Five units of a bench instrument stack each need a flame-retardant lid on which the next unit stands, 7,500 a year in all; the lowest carries up to 500 N. With x = 0 at the front, y = 0 on the centre line and z = 0 at the lid's lower rim, the plan is 422 x 325 mm with a front scallop 16 deep at 132 radius, and the next unit's underside is at z = 15, with four feet 16 across, 3 long and hollow to 12 inside, at x = 80 and 409, y = ±120. Below lies a steel case, its upper face at z = 9.5 with M3 threads under the feet; side-panel lips rise to z = 4.7 between y = ±157.6 and ±159.7, and a 10 x 4 mm light guide must be held in the front at y = -146, z = 6.

The weight should pass straight from foot to steel and never bend the lid. At each foot I sink a socket 17 mm wide and 1.5 mm deep, with a 22 mm boss beneath that rests on the case. Foot, 2.5 mm of plastic and steel then form one column. A quarter of 500 N on the foot's ring of about 85 mm² gives 1.5 MPa, which is little for PC-ABS.

The M3 screws go through the same four places. Their heads lie in the sockets and disappear inside the hollow feet, so no further bosses are needed.

The rest is a moulded shell 13.5 mm high with 2.5 mm walls, which leaves a 1.5 mm gap to the next unit. Its rim stands outside the side-panel lips and traps them. The front opening is 0.06 mm smaller than the light guide each way, so it grips without glue. A shallow recess in the front takes a name plate.

CAD program (CadQuery, mm):

```python
"""Top."""

import math

import cadquery as cq

FOOT_D, FOOT_H, GAP = 16, 3, 1.5
WALL = 2.5
DRAFT = 1
COVE = WALL / 2
DEPTH = 422
BAND_Y = 162.5
TOP_H = 15
SCALLOP_R, SCALLOP_DEEP = 132, 16
FEET = [(x, y) for x in (80, 409) for y in (-120, 120)]  # the next unit's feet, which nest in this lid
LAMP_Y = -146
PIPE = (10, 4)
PIPE_Z = 6
LEAN = math.tan(math.radians(DRAFT))


def band(depth, inset=0):
    """The lid's outer form or, inset, its hollow, with the front scallop; the walls lean inward as they rise."""
    plan = cq.Sketch().rect(DEPTH - 2 * inset, 2 * (BAND_Y - inset))
    if not inset:
        plan = plan.vertices().fillet(2).reset()
    r = SCALLOP_R + inset
    scallop = (
        cq.Workplane("XZ", origin=(SCALLOP_DEEP - SCALLOP_R, 0, 0))
        .polyline([(0, 0), (-r, 0), (-r - depth * LEAN, depth), (0, depth)])
        .close()
        .revolve(360, (0, 0, 0), (0, 1, 0))
    )
    return (
        cq.Workplane("XY", origin=(DEPTH / 2, 0, 0))
        .placeSketch(plan)
        .extrude(depth, taper=DRAFT)
        .cut(scallop)
    )


def feet(z, d, depth):
    """Round studs at the feet, d wide at z and narrowing downward."""
    stud = cq.Solid.makeCone(d / 2 - depth * LEAN, d / 2, depth)
    return cq.Workplane("XY", origin=(0, 0, z - depth)).pushPoints(FEET).eachpoint(stud)


high = TOP_H - GAP
cavity = band(high - WALL, WALL).edges("not <Z").fillet(COVE)
screws = cq.Workplane("XY").pushPoints(FEET).circle(3.8 / 2).extrude(high)
pipe = (
    cq.Workplane("YZ", origin=(-1, 0, 0))
    .center(LAMP_Y, PIPE_Z)
    .rect(PIPE[0] - 0.06, PIPE[1] - 0.06)
    .extrude(5)
)
# recess for the name plate
plate = cq.Workplane("YZ").moveTo(95, 2.5).rect(150 - 95, 11 - 2.5, centered=False).extrude(0.6)

result = (
    band(high)
    .cut(cavity)
    .union(feet(high - WALL, FOOT_D + 6, FOOT_H - GAP))
    .cut(feet(high, FOOT_D + 1, FOOT_H - GAP))
    .cut(screws)
    .cut(pipe)
    .cut(plate)
)
```
